Eleven soil-cutting discs turn on one axle under each half of a cultivator's centre frame. The axle hangs from a beam, which is your piece: two a machine, 300 a year.

The beam lies parallel to the axle, 229 mm ahead of it and 328 mm above. From the beam's inner end, two sprung arms carry it at 510 and 1,320 mm. The feet of the two bearing hangers sit on it from 43 to 187 mm and from 1,872 to 2,016 mm, and scraper arms join at 920 and 1,740 mm. The outer hanger's bearing is centred just past its foot, at 2,032 mm. All of these will be shaped to suit your section, and all must come off again for repair.

When a stone lifts the outer end, the springs let up to 12 kN of upward force through the outer hanger. This happens daily on stony land.

The worst place is the outer arm. The outer hanger's bearing, where the blow comes in, is centred about 710 mm beyond it, so 12 kN gives 8.5 kN·m of bending. The axle lies 229 mm to one side, which adds 2.7 kN·m of twist. Twist calls for a closed section.

Its faces are turned 35 degrees to meet the hangers, so it bends over its corners: a 100 x 100 x 5 box tube in S355 sees about 205 MPa, with 30 MPa of shear. An 80 x 80 x 4 tube would see about 400 MPa, which is past yield, at a daily blow.

The beam has no holes. Arms and hangers are clamped round it with U-bolts, so they come off for repair, and no drilled wall weakens it at the points of highest load. The flat faces stop the hangers from turning on it. It is sawn square to 2,072 mm, which leaves 43 mm beyond the inner foot and 56 mm beyond the outer one, and painted.

The model, in FreeCAD:

```python
"""Centre gang beam."""

import FreeCAD as App
import Part
from FreeCAD import Vector

RANK = (100, 100, 5)
DISC_PITCH = 203.2
FIRST_DISC = 190
GANGS = {"Centre": (0, (11,), (590, 1400), (1000, 1820)), "Wing": (11, (6, 7), (2865, 3505), (2650, 4110))}  # first disc, discs, springs, scraper arms


def gang_disc(k):
    return FIRST_DISC + k * DISC_PITCH


def rounded_bar(height, width, length, radius):
    bar = Part.makeBox(height, width, length, Vector(-height / 2, -width / 2, 0))
    uprights = [e for e in bar.Edges if abs(e.tangentAt(e.FirstParameter).z) > 0.99]
    return bar.makeFillet(radius, uprights)


def tube(section, length):
    """A box tube along z, its height along x."""
    height, width, wall = section
    outer = rounded_bar(height, width, length, 2 * wall)
    inner = rounded_bar(height - 2 * wall, width - 2 * wall, length, wall)
    return outer.cut(inner)


def beam_span(name):
    first, gangs = GANGS[name][:2]
    return gang_disc(first) - 110, gang_disc(first + sum(gangs) - 1) - 70


start, end = beam_span("Centre")

result = tube(RANK, end - start)
Part.show(result)
```
